The wearer of a trial prosthetic leg locks and frees its knee with this part, by finger and thumb and without looking. It is fixed in a 10 mm steel rod that slides 12 mm and turns 30°: the rod has a flat seat of 6 mm diameter, 4 mm from its axis, and an M4 thread that runs on from there through the far side, 5 mm beyond the axis. From the rod it passes through a 5.4 mm wide slot in a plastic cover, whose outer face is up to 18.2 mm from the rod's axis, and it rests in that slot's notch against a spring of 7 N. Ten are needed a year, for use in dry dust.

The forces are those of a finger, so 6061 is strong enough and light. The whole part is round and is turned from bar; the thread is cut first, while the bar is still stiff.

The neck is 5 mm thick, which leaves 0.2 mm on each side in the slot. It is 14.5 mm long from the seat, so the grip begins 18.5 mm from the rod's axis and passes the cover with 0.3 mm to spare. The grip is 10 mm across and 12 mm long, enough for finger and thumb, and wider than the slot.

The M4 end is 6.5 mm long. Its first 1.5 mm are relieved to 3 mm, so the neck's shoulder closes fully on the seat. It ends 2.5 mm short of the rod's far surface and can't scratch the bore in which the rod slides.

CAD program (build123d, mm):

```python
"""Lock handle. z = 0 is the neck's shoulder, which closes on the rod's seat, 4 mm from the rod's axis; +z points out to the grip."""

from build123d import *

HANDLE_THREAD, HANDLE_THREAD_L, HANDLE_NECK_D, HANDLE_NECK_L, HANDLE_GRIP_D, HANDLE_GRIP_L = 4, 6.5, 5, 14.5, 10, 12
RELIEF_D, RELIEF_L = 3, 1.5  # run-out of the handle's thread
EDGE = 0.5


def outline(*points):
    with BuildSketch() as shape:
        with BuildLine():
            Polyline(*points, close=True)
        make_face()
    return shape.sketch


def turned(*points):
    """Revolves an outline of (radius, z) points about z."""
    revolve(Plane.XZ * outline(*points), Axis.Z)


tip, neck, grip, top = HANDLE_THREAD / 2, HANDLE_NECK_D / 2, HANDLE_GRIP_D / 2, HANDLE_NECK_L + HANDLE_GRIP_L
with BuildPart() as handle:
    turned((0, -HANDLE_THREAD_L), (tip - EDGE, -HANDLE_THREAD_L), (tip, EDGE - HANDLE_THREAD_L), (tip, -RELIEF_L), (RELIEF_D / 2, -RELIEF_L), (RELIEF_D / 2, 0), (neck, 0),
           (neck, HANDLE_NECK_L), (grip - EDGE, HANDLE_NECK_L), (grip, HANDLE_NECK_L + EDGE), (grip, top - EDGE), (grip - EDGE, top), (0, top))

result = handle.part
```
